A small brushed motor in a toy quadcopter turns its rotor through one gear stage, and this is the gear on the motor's shaft: 34,900 rpm and 1.28 mN·m at full power, running dry. From the end of the 1 mm knurled shaft, the motor's face is at 4.6 mm and its holder, with a 6.6 mm hole through which the fitted pinion must pass, begins at 3.6 mm. It drives an acetal gear of 64 teeth, module 0.3, 20° and profile shift −0.35, at 11.25 mm centres; that gear's 2.2 mm face starts at 0.2 mm and floats up by 0.4 mm. The mesh needs 0.1 mm of backlash, of which the large gear provides 0.07. Four go into each craft, so 400,000 a year.

The centres leave 2 × 11.25 / 0.3 − 64 = 11 teeth. So few would be undercut at their roots; a profile shift of +0.35 practically removes that and matches the large gear's −0.35.

I mould it in PA6. It is tough, and nylon on acetal wears less when dry than acetal on itself. Before losses, the tooth force is 1.28 / 1.65 = 0.78 N. On 2.2 mm of face, with a form factor of about 0.3, that bends the tooth with 0.78 / (2.2 × 0.3 × 0.3) = 4 MPa, which is low for nylon.

The pinion is 3 mm long and covers the large gear's face at both ends of its float, with 0.2 mm to spare. The bore is 0.97 mm for a press on the knurl, with 0.87 mm of material between it and the tooth roots. A countersink on the motor's side starts the shaft. The teeth are thinned by 0.03 mm, the rest of the backlash.

CAD program (CadQuery, mm):

```python
"""Pinion. The end of the motor's shaft is at z = -9.9, and the motor lies toward +z."""

import math
import cadquery as cq

MODULE = 0.3
PINION_TEETH = 11
SHIFT = 0.35
PINION_THINNING = 0.03
MOTOR_SHAFT = 1
PINION_Z, PINION_FACE = -9.9, 3
PINION_PRESS = 0.03


def tan(degrees):
    return math.tan(math.radians(degrees))


def polar(radius, degrees):
    return radius * math.cos(math.radians(degrees)), radius * math.sin(math.radians(degrees))


def gear_outline(teeth, shift, thinning):
    """Involute teeth of 20 degrees; one tooth points along +x."""
    pitch = MODULE * teeth / 2
    base, root, tip = pitch * math.cos(math.radians(20)), pitch - MODULE * (1.35 - shift), pitch + MODULE * (0.95 + shift)
    involute = lambda r: math.degrees(math.tan(a := math.acos(min(base / r, 1))) - a)
    half = lambda r: math.degrees((MODULE * (math.pi / 2 + 2 * shift * tan(20)) - thinning) / (2 * pitch)) + involute(pitch) - involute(r)
    middle = (base + tip) / 2
    outline = cq.Workplane("XY", origin=(0, 0, PINION_Z)).moveTo(*polar(root, -half(base)))
    for k in range(teeth):
        at = 360 * k / teeth
        if k > 0:
            outline = outline.lineTo(*polar(root, at - half(base)))
        outline = (
            outline.lineTo(*polar(base, at - half(base)))
            .threePointArc(polar(middle, at - half(middle)), polar(tip, at - half(tip)))
            .lineTo(*polar(tip, at + half(tip)))
            .threePointArc(polar(middle, at + half(middle)), polar(base, at + half(base)))
            .lineTo(*polar(root, at + half(base)))
        )
    return outline.close()


result = (
    gear_outline(PINION_TEETH, SHIFT, PINION_THINNING)
    .extrude(PINION_FACE)
    .faces(">Z")
    .workplane()
    .cskHole(MOTOR_SHAFT - PINION_PRESS, MOTOR_SHAFT + 0.2, 60)
)
```
